On a pool cleaner's head, something must hold the upper end of a soft, weighted strap. It goes on from the open end of the head's two sockets, before the tubes are fitted, without screws.

Datum: the plane of the socket mouths, midway between them; z toward the hose.
- Sockets: 38 mm outside, at +25 and -25 mm. Each has a bead of 40.2 mm that ends at z 3.4.
- Between the sockets the head's belly comes down to z 23.1, at 13 mm off the middle plane.
- Strap: runs parallel to the sockets at -55 mm. Its neck is 12 by 5.4 mm and 4 mm long, behind an arrowhead 14.2 mm wide. The barbs' catching faces lie at z 17, tilted 26°.

A hard tug, up to about 120 N, may pull the strap out but must not break this part. It bumps along pool walls, in sun and chlorine.

The beads offer a catch, so this is a band that snaps over them. Polypropylene flexes for that without cracking, and UV-stabilised it stands the pool. It is injection moulded, with one slide for the bore and top edge and another for the underside and slot.

The band is waisted between the sockets and about 2 mm thick. Its bore clears the beads except at four ramped flats. These spring out as the band is pushed on, then close to 0.15 mm from the socket and catch behind the beads by almost 1 mm. A notch in the top edge meets the head's belly, so the band can't slide farther.

At each end three fins stand on a common web. On the strap's side they lean 26°, which puts them parallel to the barbs' catching faces. The lowest has a closed slot of about 12.7 by 6.1 mm: the neck lies in it freely, and the 14.2 mm arrowhead must squeeze through. There the fin is about 3 mm thick, inside the 4 mm neck.

The model, in FreeCAD:

```python
"""Strap clamp. A waisted band round both sockets, with three fins on a web at each end; one of the lower ones takes the strap.
Here z counts from the band's lower edge, 3.5 mm above the plane of the socket mouths; v is a place along x."""

import math
import FreeCAD as App
import Part
from FreeCAD import Vector

TUBE_OFFSET = 25
WEB_T = 2.4
HEAD_R = 19
HEAD_BEAD_R = 20.1
CLAMP_H = 23.5
CLAMP_WALL = 3.3
CLAMP_WAIST_R = 24
CLAMP_NOTCH = 3.9
CATCH_HALF, CATCH_RAMP = HEAD_R + 0.15, (8, 18)
CLAMP_FINS = ((62, 6), (-68, 26))  # v of the tips and their lean toward the head, upper and lower end
CLAMP_FIN_ROOT, CLAMP_FIN_HALF, CLAMP_TIP_HALF, CLAMP_TIP_R = 33, 19, 10.5, 11
CLAMP_FIN_T, CLAMP_FIN_PITCH, CLAMP_SLOT_V, CLAMP_WEBS = 4.2, 9.2, -55, (54, -51)
STRAP_T = 5.4
SLOT_PLAY = 0.3
TAB_W = 12


def tan(degrees):
    return math.tan(math.radians(degrees))


def toward(start, slope, length):
    """The point that lies length from start, at a slope to the first axis."""
    return start[0] + length * math.cos(math.radians(slope)), start[1] + length * math.sin(math.radians(slope))


def outline(points):
    """A closed wire through points."""
    return Part.makePolygon(points + points[:1])


def across(points, half):
    """A prism with its (x, z) outline on the parting plane, reaching half to each side."""
    return Part.Face(outline([Vector(x, -half, z) for x, z in points])).extrude(Vector(0, 2 * half, 0))


def slot_section(v, z, grow=0):
    """The strap slot's rounded rectangle at height z, grown by an offset."""
    x, y = (STRAP_T + SLOT_PLAY) / 2 - 0.5, (TAB_W + SLOT_PLAY) / 2 - 0.5
    centres = ((v + x, y), (v - x, y), (v - x, -y), (v + x, -y))
    corners = [[Vector(*toward(centre, 90 * i + turn, 0.5 + grow), z) for turn in (0, 45, 90)] for i, centre in enumerate(centres)]
    edges = []
    for corner, following in zip(corners, corners[1:] + corners[:1]):
        edges.append(Part.Arc(*corner).toShape())
        edges.append(Part.LineSegment(corner[2], following[0]).toShape())
    return Part.Wire(edges)


def strap_slot(v, start, end):
    """A slot along the tubes, from start to end in z, into which an end of the strap is pushed until it clicks."""
    return Part.makeLoft([slot_section(v, end), slot_section(v, start, (end - start) * tan(0.6))], True, True)


def blade(v, at, thickness, half, draft=1):
    """Section of a rib that is thickest on the parting plane and thins toward both sides."""
    thin = thickness / 2 - half * tan(draft)
    points = ((0, at - thickness / 2), (half, at - thin), (half, at + thin), (0, at + thickness / 2), (-half, at + thin), (-half, at - thin))
    return outline([Vector(v, y, z) for y, z in points])


def waisted(radius, z=0):
    """A plan round both sockets, drawn in between them."""
    rise = math.sqrt((HEAD_R + CLAMP_WALL + CLAMP_WAIST_R) ** 2 - TUBE_OFFSET**2)
    x, y = toward((TUBE_OFFSET, 0), math.degrees(math.atan2(rise, -TUBE_OFFSET)), radius)
    waist = rise - (HEAD_R + CLAMP_WALL + CLAMP_WAIST_R - radius)
    edges = []
    for hand in (1, -1):
        edges.append(Part.Arc(Vector(hand * x, -hand * y, z), Vector(hand * (TUBE_OFFSET + radius), 0, z), Vector(hand * x, hand * y, z)).toShape())
        edges.append(Part.Arc(Vector(hand * x, hand * y, z), Vector(0, hand * waist, z), Vector(-hand * x, hand * y, z)).toShape())
    return Part.Wire(edges)


def fin_height(v, step=0):
    """Height of a clamp fin's middle at v; step counts from the middle fin."""
    return CLAMP_H / 2 + step * CLAMP_FIN_PITCH + (abs(v) - CLAMP_FIN_ROOT - 3) * tan(CLAMP_FINS[v < 0][1])


def clamp_slot():
    """The strap's slot, through the lowest fin only."""
    slot = strap_slot(CLAMP_SLOT_V, 0, CLAMP_H + CLAMP_FIN_PITCH)
    low, high = CLAMP_SLOT_V - 10, CLAMP_SLOT_V + 10
    below = across([(low, -1), (high, -1), (high, fin_height(high, -0.5)), (low, fin_height(low, -0.5))], TAB_W)
    return slot.common(below)


def clamp_bore():
    """Clears the head's beads but for four ramped flats, where the band's sides spring out over them."""
    land, mouth = CATCH_RAMP
    flats = [(CATCH_HALF, 0), (CATCH_HALF + 0.1, land), (HEAD_BEAD_R + 0.8, mouth), (HEAD_BEAD_R + 1, 2 * CLAMP_H)]
    flats += [(-y, z) for y, z in reversed(flats)]
    height = CLAMP_H + 5
    radius = HEAD_BEAD_R + 0.15
    bore = Part.makeLoft([waisted(radius), waisted(radius + height * tan(0.55), height)], True, True)
    sides = Part.Face(outline([Vector(-2 * TUBE_OFFSET, y, z) for y, z in flats])).extrude(Vector(4 * TUBE_OFFSET, 0, 0))
    return bore.common(sides)


band = Part.Face(waisted(HEAD_R + CLAMP_WALL + 0.2)).extrude(Vector(0, 0, CLAMP_H))
ribs = []
for (tip, _), web in zip(CLAMP_FINS, CLAMP_WEBS):
    root = math.copysign(CLAMP_FIN_ROOT, tip)
    corners = ((root, -CLAMP_FIN_HALF), (0.99 * tip, -CLAMP_TIP_HALF), (tip, 0), (0.99 * tip, CLAMP_TIP_HALF), (root, CLAMP_FIN_HALF))
    plan = Part.Face(outline([Vector(x, y, 0) for x, y in corners])).extrude(Vector(0, 0, 2 * CLAMP_H))
    tip_edges = [e for e in plan.Edges if abs(e.Length - 2 * CLAMP_H) < 0.01 and abs(e.CenterOfMass.x - 0.99 * tip) < 0.01]
    plan = plan.makeFillet(CLAMP_TIP_R, tip_edges)
    for step in (-1, 0, 1):
        sections = [blade(v, fin_height(v, step), thickness, HEAD_R + 1) for v, thickness in ((root, CLAMP_FIN_T), (1.02 * tip, CLAMP_FIN_T - 2))]
        ribs.append(Part.makeLoft(sections, True, True).common(plan))
    ribs.append(across([(v, fin_height(v, step)) for v, step in ((root, -1), (web, -1), (web, 1), (root, 1))], WEB_T / 2))

clamp = band.multiFuse(ribs).removeSplitter()
clamp = clamp.cut(clamp_bore())
clamp = clamp.cut(across([(-6, CLAMP_H - CLAMP_NOTCH), (6, CLAMP_H - CLAMP_NOTCH), (14, CLAMP_H + 1), (-14, CLAMP_H + 1)], TUBE_OFFSET))  # the head's belly stops it here
clamp = clamp.cut(clamp_slot())

result = clamp.removeSplitter()
Part.show(result)
```
